A sprung drive socket slides inside a turning hub, and something has to stop it from jumping out at the front.

The hub is 46 mm across with a 21.2 mm hexagon bore. Its front face has six M6 clearance holes on a 35 mm circle, the first at 30° from a corner-to-corner line of reference; the hub's own screws pass through these and have heads 10.5 mm across and 3.3 mm high. The socket is a 21 mm hexagon with its corners turned to 24 mm. From the hub's face forward it is round, 20.8 mm, and must slide freely.

A spring pushes it out with about 5 N, and with about 12 N when it is pressed back 11 mm; from there it snaps forward thousands of times a year. The hub turns at 60 rpm. Another slide passes 5.0 mm in front of the hub's face. Chips and coolant get in. 150 a year.

The space in front decides this one. Of the 5.0 mm, the screw heads take 3.3, so a keeper may be 1.7 mm thick at the very most. I use 1 mm, which leaves about 0.7 mm of running room.

It is a flat ring, laser-cut from hard spring strip, so that the socket's corners do not dent it. Tumbling takes off the burrs.

The bore is 21.6 mm. The 20.8 mm round part of the socket passes with 0.4 mm on each side, while the 24 mm corners catch by 1.2 mm at six places. The outside is 46 mm, flush with the hub.

Six 6.6 mm holes on the 35 mm circle let the hub's own screws hold the ring, so it needs no fastening of its own. Their heads clamp it about 4 mm from each of the socket's corners, and the 5 N hardly bends it.

The snap is harder. Over the 11 mm the spring pushes with 8.7 N on average and gives the socket about 0.1 J. A ring that gives only a few hundredths of a millimetre stops that with some thousands of newtons. I have not shown that 1 mm bears this for years, so snap a sample 50,000 times and look for bends and cracks before the series is cut.

The holes do not centre the ring. The M6 screws leave hub and ring 0.3 mm of play each, 0.6 mm between them, and the socket has only 0.4 mm. So even out the gap round the socket before the screws are tightened, then press the socket back by hand and see that it springs out freely.

The model, in CadQuery:

```python
"""Socket keeper. Stops the socket by the corners of its hexagon. z points forward; the hub's face is at z = 187.5."""

import cadquery as cq

CLEARANCE = {3: 3.4, 4: 4.5, 5: 5.5, 6: 6.6, 8: 9, 10: 11, 12: 13.5, 16: 18}
MODULE_FACE = 204
GEARMOTOR_PILOT = 48
HUB_Z = MODULE_FACE - 16.5
SOCKET_HEX = 21
KEEPER_T = 1

result = (
    cq.Workplane("XY", origin=(0, 0, HUB_Z))
    .circle(GEARMOTOR_PILOT / 2 - 1)
    .circle(SOCKET_HEX / 2 + 0.3)
    .extrude(KEEPER_T)
    .cut(
        cq.Workplane("XY", origin=(0, 0, HUB_Z - 1))
        .polarArray(35 / 2, 30, 360, 6)
        .circle(CLEARANCE[6] / 2)
        .extrude(KEEPER_T + 2)
    )
)
```
